- Holds the mains inlet, breaker and fuse of a 100 V kitchen machine, sunk behind its rear panel so that nothing stands proud.
- Datum: lower left corner of the panel's opening, seen from inside the machine; u to the right, v up.
- Panel: 1.21 mm thick, opening 72 x 100, with 3.1 mm holes at u 13 and 59, v -7 and 107.
- Breaker: centre 49.5, 51; opening 33 x 37; M4 screws 39 above and below; lever 11.2 proud of its screw face.
- C14 inlet: centre 17, 72; opening 20 x 27.5; M3 screws 20 above and below.
- Fuse holder: centre 17, 21; 12 mm thread; cap 10 proud.
- Loads: plugging and unplugging by hand.
- Wet kitchen; exposed metal must be earthed.
- Quantity: 1,500 a year.

With the breaker screwed on behind 1.21 mm sheet, its lever stands 10 mm proud, like the fuse cap, so I set the floor 14 mm behind the panel's inner face. With the panel's thickness, that leaves them about 5 mm below the outside.

The box is one blank of 304 stainless steel, 1.21 mm thick, laser-cut and bent six times. Four bends make the floor, the upper and lower walls, and two flanges 13 mm high that lie behind the panel and take its rivets. Two more raise the side walls. These stop 0.2 mm short of the panel, so only the flanges seat. The corners are left open, which lets the walls fold without welding. Each corner is then a slot about 2.8 mm wide along the depth of the recess, and in a wet kitchen water would run through the lower two to the mains wiring behind. So once the box is riveted in, all four corners and the joint with the panel, right round the opening, are filled with silicone sealant from the recess side. It is a neutral-cure grade, since the acetic kind corrodes copper. Riveting comes first, so that the flanges seat on bare metal.

Steel carries the plugging force and can be earthed. A 4 mm hole in the floor, between inlet and fuse, takes a pressed-in earth stud. The openings for breaker, inlet and fuse are cut in the same laser pass as the outline, so their spacing doesn't depend on a bend.

The part in CadQuery (millimetres):

```python
"""Inlet box, drawn where it sits in the machine: seen from inside, x is to the right and z up, and y leads outward.
The brief's datum lies at x = 14, z = 257, and the panel's inner face at y = FRAME_BACK."""

import cadquery as cq

PANEL, PANEL_BEND = 1.21, 1.5  # panel sheet and its inner bend radius
CLEAR = {3: 3.4, 4: 4.5, 5: 5.5}
RIVET_HOLE = 3.1
SIDES = (-1, 1)
TOWER_DEPTH = 298
FRAME_BACK = TOWER_DEPTH - PANEL
RECESS_X, RECESS_Z, RECESS_DEPTH = (14, 86), (257, 357), 14
RECESS_RIVETS = [(x, z) for x in (27, 73) for z in (250, 364)]
BREAKER, BREAKER_FACE, BREAKER_PITCH = (63.5, 308), (33, 37), 78
INLET, INLET_HOLE, INLET_PITCH = (31, 329), (20, 27.5), 40
FUSE = (31, 278)
BOX_STUD = (31, 296)

RECESS_Y = FRAME_BACK - RECESS_DEPTH
BREAKER_SCREWS = [(BREAKER[0], BREAKER[1] + s * BREAKER_PITCH / 2) for s in SIDES]
INLET_SCREWS = [(INLET[0], INLET[1] + s * INLET_PITCH / 2) for s in SIDES]

(left, right), (low, high) = RECESS_X, RECESS_Z

# Floor, top and bottom walls, and the riveted flanges
flanged = (
    cq.Workplane("YZ", origin=(left + 2, 0, 0))
    .polyline([
        (FRAME_BACK, low - 13),
        (FRAME_BACK, low),
        (RECESS_Y, low),
        (RECESS_Y, high),
        (FRAME_BACK, high),
        (FRAME_BACK, high + 13),
        (FRAME_BACK - PANEL, high + 13),
        (FRAME_BACK - PANEL, high + PANEL),
        (RECESS_Y - PANEL, high + PANEL),
        (RECESS_Y - PANEL, low - PANEL),
        (FRAME_BACK - PANEL, low - PANEL),
        (FRAME_BACK - PANEL, low - 13),
    ])
    .close()
    .extrude(right - left - 4)
    .edges("|X").edges("not (<Z or >Z)").edges("<<Y[-2] or >>Y[-2]").fillet(PANEL_BEND)
    .edges("|X").edges("not (<Z or >Z)").edges("<Y or >Y").fillet(PANEL_BEND + PANEL)
)

# Floor and side walls
sides = (
    cq.Workplane("XY", origin=(0, 0, low + 2))
    .polyline([
        (right, FRAME_BACK - 0.2),
        (right, RECESS_Y),
        (left, RECESS_Y),
        (left, FRAME_BACK - 0.2),
        (left - PANEL, FRAME_BACK - 0.2),
        (left - PANEL, RECESS_Y - PANEL),
        (right + PANEL, RECESS_Y - PANEL),
        (right + PANEL, FRAME_BACK - 0.2),
    ])
    .close()
    .extrude(high - low - 4)
    .edges("|Z").edges("<<Y[-2]").fillet(PANEL_BEND)
    .edges("|Z").edges("<Y").fillet(PANEL_BEND + PANEL)
)

# x and z, seen from the front
inlet_opening = (
    cq.Workplane("XZ", origin=(0, TOWER_DEPTH, 0))
    .pushPoints([INLET]).rect(*INLET_HOLE)
    .extrude(RECESS_DEPTH + 6)
    .edges("|Y").fillet(2)
)
holes = (
    cq.Workplane("XZ", origin=(0, TOWER_DEPTH, 0))
    .pushPoints(RECESS_RIVETS).circle(RIVET_HOLE / 2)
    .pushPoints([BREAKER]).rect(*BREAKER_FACE)
    .pushPoints(BREAKER_SCREWS).circle(CLEAR[4] / 2)
    .pushPoints(INLET_SCREWS).circle(CLEAR[3] / 2)
    .pushPoints([FUSE]).circle(12.4 / 2)
    .pushPoints([BOX_STUD]).circle(4 / 2)
    .extrude(RECESS_DEPTH + 6)
)

# The corners stay open for folding, and are filled with neutral-cure silicone once the box is riveted in
box = flanged.union(sides).cut(inlet_opening).cut(holes)

result = box
```
